A floor robot's drive wheel hangs on a swinging gearbox, whose open half is wanted here for both sides of the robot, 200,000 a year. From the centre of the motor's face, x runs to the wheel and z away from the motor. The motor is 24.4 mm across and 31 long, with a 6.4 boss and M2.5 threads at y = ±8.5; gear pins of 2 and 3 mm start at x = 14, z = 1 and x = 32.6, z = -1.8, and a bush of 10 mm outside and 6 long sits at x = 56.6, z = -4 to 2. The largest gear there has a radius of 20. A lid closes the box at z = 15.8. The arm swings 26° about the motor's axis in a 29.1 mm bearing at z = -24 to -21. The 70 mm wheel runs from z = -1.5 to -19.5, with a ring of 23 mm bore against hair; round this ring its near side is hollow, 55 mm across and clear to z = -6.5. The bush carries up to 80 N when the drive jams.

The gears need a closed box, because hair and grit reach everything near the wheel. I mould it in ABS as a deep tray with a 2.2 mm floor and 2 mm walls. It is symmetrical about its long axis, so one tool serves left and right.

The outline follows the train: radius 14.8 at the motor and 23 at the axle. That clears the gear of 20 and keeps the nose 12 mm off the floor.

A sleeve round the motor, 28.8 mm outside at its end, is itself the inner pivot, so the motor sits on the swing axis and its leads hardly move. Bosses give the pins 4 mm or more of grip, in holes 0.02 to 0.03 mm tight. The bush is pressed into a 14 mm boss.

Round that boss stands a ring 21.2 mm across and 3 high. It reaches 1.5 mm into the wheel's ring and forms a labyrinth against hair. Three bosses take 2.2 mm screws for the lid.

The model, in CadQuery:

```python
"""Wheel arm."""

import math
import cadquery as cq

DRAFT = 0.6  # degrees, on all deep walls
THIN = 2.2
SMALL_PILOT = 1.75
SMALL_BOSS = 5
PRESS, MOST_PRESS = 0.01, 0.08  # interference of pins and shafts in mouldings: as a share, and at most
WHEEL_R = 35
ARM_X = 125.5
STAGES = ((0.5, 12, 44), (0.6, 12, 50), (0.8, 12, 48))  # module, pinion and wheel of each stage
CASE_H = 15.8
GEAR_PINS = ((1, 2, 1, 16), (2, 3, -1.8, 20))  # shaft, diameter, start and length
TUB_X = (101.7, 149)


def toward(start, length, angle):
    return start[0] + length * math.cos(math.radians(angle)), start[1] + length * math.sin(math.radians(angle))


def tight(d):
    """The bore in a moulding that grips this size."""
    return d - min(PRESS * d, MOST_PRESS)


def centres(stages):
    """The shafts of a gear train along its line, from the motor's."""
    return [sum(m * (a + b) / 2 for m, a, b in stages[:k]) for k in range(len(stages) + 1)]


ARM_SHAFTS = centres(STAGES)
ARM_SCREWS = [(20, 14.4), (20, -14.4), (ARM_SHAFTS[3] + 24, 0)]


def pear(plane, a, ra, b, rb):
    """Two circles and the tangents between them."""
    line = math.degrees(math.atan2(b[1] - a[1], b[0] - a[0]))
    spread = math.degrees(math.acos((ra - rb) / math.dist(a, b)))
    return (
        plane.moveTo(*toward(a, ra, line + spread))
        .threePointArc(toward(a, -ra, line), toward(a, ra, line - spread))
        .lineTo(*toward(b, rb, line - spread))
        .threePointArc(toward(b, rb, line), toward(b, rb, line + spread))
        .close()
    )


def pins(d, start, end, spots=((0, 0),), draft=DRAFT):
    """Round pins that have the diameter d at end, and widen toward start by the draft."""
    long = abs(end - start)
    root = d / 2 + long * math.tan(math.radians(draft))
    pin = cq.Solid.makeCone(root, d / 2, long, cq.Vector(0, 0, start), cq.Vector(0, 0, math.copysign(1, end - start)))
    return cq.Workplane("XY").pushPoints(spots).eachpoint(lambda loc: pin.moved(loc), True)


def level(z):
    return cq.Workplane("XY", origin=(0, 0, z))


def arm_outline(inset=0.0):
    return pear(level(CASE_H), (0, 0), 14.8 - inset, (ARM_SHAFTS[3], 0), WHEEL_R - 12 - inset)


MOTOR_370 = (24.4, 30.8, 6.4, 1.7, 2, 10, 8.5, 2.5)

axle = [(ARM_SHAFTS[3], 0)]
sleeve_end = TUB_X[0] - ARM_X - 0.2

arm = (
    arm_outline()
    .extrude(-CASE_H, taper=DRAFT)
    .union(pins(SMALL_BOSS + 0.6, CASE_H, 0, ARM_SCREWS[2:]))
    .cut(arm_outline(THIN - 0.2).extrude(THIN - CASE_H, taper=DRAFT))
    .union(pins(SMALL_BOSS, THIN, CASE_H, ARM_SCREWS[:2]))
)

# Cored holes for thread-forming screws, with their lead-ins.
arm = (
    arm.cut(pins(SMALL_PILOT - 0.1, CASE_H, CASE_H - 8.5, ARM_SCREWS))
    .cut(pins(SMALL_PILOT - 0.1, CASE_H, CASE_H - 0.45, ARM_SCREWS, 45))
)

# sleeve round the motor, the inner trunnion
arm = arm.union(pins(28.8, 0, sleeve_end)).cut(pins(24.6, sleeve_end, 0))

arm = arm.union(pins(14, 0, -4, axle))
arm = arm.union(level(-3).pushPoints(axle).circle(10.6).circle(9.2).extrude(3))  # hair labyrinth

# Motor seat and pin bosses.
arm = (
    arm.union(level(THIN).center(ARM_SHAFTS[1], 0).circle(3).extrude(5.3 - THIN))
    .union(pins(5.8, 0, -3, [(ARM_SHAFTS[2], 0)]))
    .cut(level(0).circle((MOTOR_370[2] + 0.1) / 2).extrude(THIN))
    .cut(level(0).pushPoints([(0, 8.5), (0, -8.5)]).circle(1.4).extrude(THIN))
)
for shaft, d, low, _ in GEAR_PINS:
    arm = arm.cut(level(low).center(ARM_SHAFTS[shaft], 0).circle(tight(d) / 2).extrude(6 - low))

# A fit that is straight along its land and opens from there to its mouths.
arm = (
    arm.cut(level(-2.8).pushPoints(axle).circle(tight(10) / 2).extrude(2.8))
    .cut(pins(tight(10), -4, -2.8, axle))
    .cut(pins(tight(10), THIN, 0, axle))
)

result = arm
```
